- Holds a robot's wrist on both sides of its bend axis.
- Datum: wrist centre; x back to the forearm, z along the bend axis.
- Wrist body between the sides: 40 mm thick along z, 50 mm wide, swings ±120°.
- Upper side: reducer 70 mm across, seated at z = 30, eight M3 screws on 64 mm; seal 58 x 4 mm from z = 22.
- Lower side: bearing 65 x 7 mm from z = -28, seal 65 x 5 mm from z = -22.
- Both sides: a 33 mm bearing holder at x = 55, and a 9 mm belt from there to the bend axis, beyond z = ±48, with a tensioner.
- Mitre gears, up to 31.4 mm across, meet at x = 55; the one from the forearm needs a 34 mm bore.
- Forearm face at x = 77: four M5 threads at y = ±26, z = ±13; a 48 mm spigot stands out 4 mm.
- Flank at y = 38: an M5 breather at x = 62, z = -53, and an M5 set screw to lock each bearing holder at x = 55, z = ±37.
- Front of the lower side: a notch for a 3.175 mm gauge key, which sets the bend axis to zero.
- Bend torque 56 N m peak. Solvent spray.
- 150 a year.

Reducer and bearing must share one axis across the slot, so I mill the fork from one block of 6061, 115 x 76 x 126 mm. Two bolted sides would need aligning at every build.

The slot is 42 mm high, 1 mm clear of the body on each side. Its root is a wedge whose two faces lie 26 mm from the bend axis. At 120° the body's flank comes parallel to one of them, 1 mm away. This leaves the most metal where the forearm bolts on.

Each side has a 15 mm deep pocket for its belt, closed by a cover. The reducer's 70 mm bore leaves only 3 mm of wall at front and flanks. I accept that to keep the wrist slim, but it is a narrow rim for a gasket.

The bores for the two seals have a lead-in chamfer at their mouths, at z = 30 and z = -48, 1 mm long at 20°. The seals' rubber is 0.3 mm larger than the bores, and sharp mouths would shave it as they are pressed in; the chamfer opens each mouth by 0.7 mm.

The reducer's eight M3 threads run out into the slot, outside the seal, and the two M5 set screws and the breather come in through the flank. Solvent would creep in along them, so all eleven go in with thread sealant. The forearm's four screw holes lead from the slot to the bolted face at x = 77, so that face is laid in sealant too.

The forearm's screws sit in 10 mm counterbores reached from the slot's side. At peak each M5 carries 56/(2 x 0.052) = 0.54 kN.

The recess for the forearm's spigot is 4.2 mm deep, 0.2 mm more than the spigot stands out. At 4 mm, a spigot 0.1 mm too long would hold the bolted faces apart.

The model, in FreeCAD:

```python
"""Wrist fork."""

import math

import FreeCAD as App
import Part
from FreeCAD import Vector

PITCH = {3: 0.5, 4: 0.7, 5: 0.8, 6: 1, 8: 1.25, 12: 1.75}
TAP_DRILL = {3: 2.5, 4: 3.3, 5: 4.2, 6: 5, 8: 6.8, 12: 10.2}
CLEAR = {3: 3.4, 4: 4.5, 5: 5.5, 6: 6.6, 8: 9, 12: 13.5}
NOTCH, NOTCH_DEPTH = 3.175, 3  # an axis is at zero when a gauge key lies in the notches on both sides of its joint
DRILL_POINT = 140
PLAY = 0.02  # lets the lower bearing slide in its bore, without retaining compound
BEND_RANGE = 120
UNIT_D = 70
UNIT_L = 23
UNIT_STEP = 3
UNIT_CIRCLE = 64
UNIT_RISE = 30
UNIT_OUTPUT = 50

X, Y, Z = Vector(1, 0, 0), Vector(0, 1, 0), Vector(0, 0, 1)
ORIGIN = Vector(0, 0, 0)


def circle_of(d, count, start=0, z=0):
    return [Vector(d / 2 * math.cos(a), d / 2 * math.sin(a), z) for a in (math.radians(start + 360 * k / count) for k in range(count))]


CARRIER_D = 48
CARRIER_OUT = 4
FORK_FRONT, FORK_REAR, FORK_W, FORK_H, FORK_EDGE = -38, 77, 76, 126, 2
BODY_H = 40
BODY_W = UNIT_OUTPUT
BODY_GAP = 1
CROSS_X = 55
CHEEK_FLOOR = 48
CHEEK_POCKET = (73.2, 44)
ROLLER_ROOM = 21
UNIT_BACK = BODY_H / 2 + UNIT_RISE
UNIT_SEAT = UNIT_BACK - UNIT_L + UNIT_STEP
CARTRIDGE_D, CARTRIDGE_RIM, GEAR_ROOM, CARTRIDGE_LOCK = 33, 36, 34, 37
TENSIONER = Vector(35.5, 17.6, CHEEK_FLOOR)
SUPPORT_BEARING, SUPPORT_Z = (50, 65, 7), 28  # the lower bearing: it slides in the fork, and comes out with the journal that carries it
BEND_SEAL = (UNIT_OUTPUT, 58, 4)
TRUNNION_SEAL = (55, 65, 5)
CHEEK_LIP = BODY_H / 2 + BODY_GAP + 1
FORK_SCREWS, FORK_SEAT, FORK_CBORE = [(y, z) for y in (-26, 26) for z in (-13, 13)], 56, 10
CHEEK_SCREWS = [(x, side * y) for x, y in ((-31, 31), (27, 32), (69, 30)) for side in (-1, 1)]
BREATHER, BREATHER_THREAD = Vector(62, FORK_W / 2, -53), 8


def point_of(d):
    return d / 2 / math.tan(math.radians(DRILL_POINT / 2))


def blind(d, depth):
    """A drilled hole with the drill's point."""
    point = point_of(d)
    hole = Part.makeCylinder(d / 2, depth, Vector(0, 0, -depth))
    return hole.fuse(Part.makeCone(0, d / 2, point, Vector(0, 0, -depth - point)))


def tapped(d, depth):
    """A blind thread, drilled three pitches deeper."""
    hole = blind(TAP_DRILL[d], depth + 3 * PITCH[d])
    return hole.fuse(Part.makeCylinder(d / 2, depth, Vector(0, 0, -depth))).removeSplitter()


def notch(place, length, depth=NOTCH_DEPTH):
    """It runs up from its place, in the face that looks to -x."""
    r = NOTCH / 2
    x, low, high = place.x + depth, place.z + r, place.z + length - r
    a, b = Vector(x, -r, low), Vector(x, -r, high)
    c, d = Vector(x, r, high), Vector(x, r, low)
    outline = Part.Wire([
        Part.LineSegment(a, b).toShape(),
        Part.Arc(b, Vector(x, 0, high + r), c).toShape(),
        Part.LineSegment(c, d).toShape(),
        Part.Arc(d, Vector(x, 0, low - r), a).toShape(),
    ])
    return Part.Face(outline).extrude(Vector(-depth - 0.5, 0, 0))


def rounded_box(length, width, height, radius, corner):
    """A box with its upright edges rounded."""
    box = Part.makeBox(length, width, height, corner)
    return box.makeFillet(radius, [e for e in box.Edges if e.BoundBox.ZLength > height / 2])


FLANK = BODY_W / 2 + BODY_GAP  # from the bend axis to each flank of the slot's root
CHEEKS = (0, 180)  # turn about x
CHEEK_BORES = ([(UNIT_D, UNIT_SEAT), (BEND_SEAL[1], CHEEK_LIP), (BEND_SEAL[0] + 2, BODY_H / 2)], [(SUPPORT_BEARING[1] + PLAY, CHEEK_LIP), (TRUNNION_SEAL[0] + 2, BODY_H / 2)])  # diameter and floor of each step
LEAD_IN, LEAD_ANGLE = 1, 20  # chamfer at the mouth of each seal's bore, so that it doesn't shave the rubber
LEAD_RISE = LEAD_IN * math.tan(math.radians(LEAD_ANGLE))
SEAL_MOUTHS = [(BEND_SEAL[1], UNIT_SEAT), (SUPPORT_BEARING[1] + PLAY, CHEEK_FLOOR)]  # diameter and height of each mouth
CARTRIDGE_SCREWS = [Vector(CROSS_X, FORK_W / 2, side * CARTRIDGE_LOCK) for side in (1, -1)]  # M5, in the flank at y = 38; they lock the bearing holders
UNIT_THREAD, TENSIONER_THREAD = UNIT_SEAT - BODY_H / 2 - BODY_GAP, 8
UNIT_SCREWS = circle_of(UNIT_CIRCLE, 8, 22.5, UNIT_SEAT - UNIT_THREAD)


def cheek_pocket():
    depth = FORK_H / 2 - CHEEK_FLOOR
    length, width = CHEEK_POCKET
    belt_room = rounded_box(length, width, depth, CARTRIDGE_RIM / 2, Vector(0, -width / 2, CHEEK_FLOOR))
    unit_room = Part.makeCylinder(UNIT_D / 2, depth, Vector(0, 0, CHEEK_FLOOR))
    roller_room = Part.makeCylinder(ROLLER_ROOM / 2, depth, TENSIONER)
    return belt_room.fuse(unit_room).fuse(roller_room).removeSplitter()


fork = rounded_box(FORK_REAR - FORK_FRONT, FORK_W, FORK_H, FORK_EDGE, Vector(FORK_FRONT, -FORK_W / 2, -FORK_H / 2))

for side in (-1, 1):  # the slot in which the wrist body swings
    slot_h = BODY_H + 2 * BODY_GAP
    slot = Part.makeBox(150, 250, slot_h, Vector(-FLANK, -125, -slot_h / 2))
    fork = fork.cut(slot.rotated(ORIGIN, Z, side * (270 - BEND_RANGE)))
fork = fork.removeSplitter()

cuts = []
for cheek, bores in zip(CHEEKS, CHEEK_BORES):
    tools = [cheek_pocket()]
    for d, floor in bores:
        tools.append(Part.makeCylinder(d / 2, CHEEK_FLOOR - floor, Vector(0, 0, floor)))
    for x, y in CHEEK_SCREWS:
        tools.append(tapped(3, 7).translated(Vector(x, y, FORK_H / 2)))
    tools.append(tapped(3, TENSIONER_THREAD).translated(TENSIONER))
    cuts += [tool.rotated(ORIGIN, X, cheek) for tool in tools]

for cheek, (d, mouth) in zip(CHEEKS, SEAL_MOUTHS):  # the cone's lower half lies in the open bore
    cone = Part.makeCone(d / 2 - LEAD_RISE, d / 2 + LEAD_RISE, 2 * LEAD_IN, Vector(0, 0, mouth - 2 * LEAD_IN))
    cuts.append(cone.rotated(ORIGIN, X, cheek))

cuts.append(Part.makeCylinder(CARTRIDGE_D / 2, FORK_H, Vector(CROSS_X, 0, -FORK_H / 2)))

for place in UNIT_SCREWS:  # they run out into the slot, so their screws go in with thread sealant
    cuts.append(Part.makeCylinder(1.5, UNIT_THREAD, place))

cuts.append(Part.makeCylinder(GEAR_ROOM / 2, FORK_REAR - CROSS_X, Vector(CROSS_X, 0, 0), X))
cuts.append(Part.makeCylinder(CARRIER_D / 2, CARRIER_OUT + 0.2, Vector(FORK_REAR, 0, 0), -X))  # clear of the spigot's end

for y, z in FORK_SCREWS:
    seat = Vector(FORK_SEAT, y, z)
    cuts.append(Part.makeCylinder(CLEAR[5] / 2, FORK_REAR - FORK_SEAT, seat, X))
    cuts.append(Part.makeCylinder(FORK_CBORE / 2, 30, seat, -X))

for place in CARTRIDGE_SCREWS:
    cuts.append(Part.makeCylinder(2.5, FORK_W / 2 - 10, place, -Y))

cuts.append(Part.makeCylinder(TAP_DRILL[5] / 2, FORK_W / 2 - 10, BREATHER, -Y))
cuts.append(Part.makeCylinder(2.5, BREATHER_THREAD, BREATHER, -Y))

cuts.append(notch(Vector(FORK_FRONT, 0, -SUPPORT_Z), 12))

for tool in cuts:
    fork = fork.cut(tool)

result = fork.removeSplitter()
Part.show(result)
```
